We need the piece that joins an exhaust pipe to the cylinder of a 38 cc two-stroke on a drone. The pipe is stainless, 22 mm outside with a 1 mm wall, and leaves square to the port face. Two M5 threads lie 19 mm either side of the pipe's axis, and their screw heads are 9.5 mm across. A soft copper gasket, 50 × 28 mm and 0.5 mm thick, goes between. To one side, square to the line of the screws, a cooling guard begins 18 mm from the axis. Pipe and silencer weigh about 0.5 kg, are also held further along, and shake at up to 167 Hz. The gas is hot, at 0.1 bar. Sixty are needed each year.

The pipe gets welded in, so the flange is stainless 304 like the pipe, laser-cut from 4 mm plate. That thickness is there to stay flat beside the weld and to press evenly on the gasket between two screws 38 mm apart.

The pipe slips into a 22.2 mm hole, with 0.1 mm of room all round for fit-up. The screw holes are 5.5 mm, which leaves 5.1 mm of metal between hole and pipe. The screw heads stop 3.2 mm from the pipe, and that is the room for the weld bead.

Outside it measures 52 × 32 mm with 12 mm corners. This covers the gasket and clears the cooling guard by 2 mm. Heat-resisting paint goes on after welding.

The model, in build123d:

```python
"""Exhaust flange."""

from build123d import *

CUT = Mode.SUBTRACT
CLEAR = {3: 3.4, 4: 4.5, 5: 5.5}  # ISO 273 medium clearance holes
PORT_SCREWS = 19
EXHAUST_FLANGE = 4
HEADER_D = 22


def outline(points, radius=0, plane=Plane.XY):
    """A polygon with rounded corners; a third number in a point is that corner's own radius."""
    if sum(a[0] * b[1] - a[1] * b[0] for a, b in zip(points, points[1:] + points[:1])) < 0:
        points = points[::-1]
    with BuildSketch(plane) as sketch:
        Polygon(*[p[:2] for p in points], align=None)
        for p in points:
            if r := (p[2] if len(p) > 2 else radius):
                fillet(sketch.vertices().sort_by_distance((p[0], p[1], 0))[0], r)
    return sketch.sketch


def pad(xs, ys, zs, radius=0, mode=Mode.ADD):
    """A rectangular boss or pocket, with its upright edges rounded."""
    points = [(xs[0], ys[0]), (xs[1], ys[0]), (xs[1], ys[1]), (xs[0], ys[1])]
    extrude(outline(points, radius, Plane.XY.offset(zs[0])), zs[1] - zs[0], mode=mode)


def about(size, middle=0):
    return middle - size / 2, middle + size / 2


def holes(d, points, z0, z1):
    with BuildSketch(Plane.XY.offset(z0)) as sketch:
        with Locations(*points):
            Circle(d / 2)
    extrude(sketch.sketch, z1 - z0, mode=CUT)


with BuildPart() as flange:
    pad(about(2 * PORT_SCREWS + 14), about(32), (0, EXHAUST_FLANGE), 12)
    holes(HEADER_D + 0.2, [(0, 0)], 0, EXHAUST_FLANGE)
    holes(CLEAR[5], [(PORT_SCREWS, 0), (-PORT_SCREWS, 0)], 0, EXHAUST_FLANGE)

result = flange.part
```
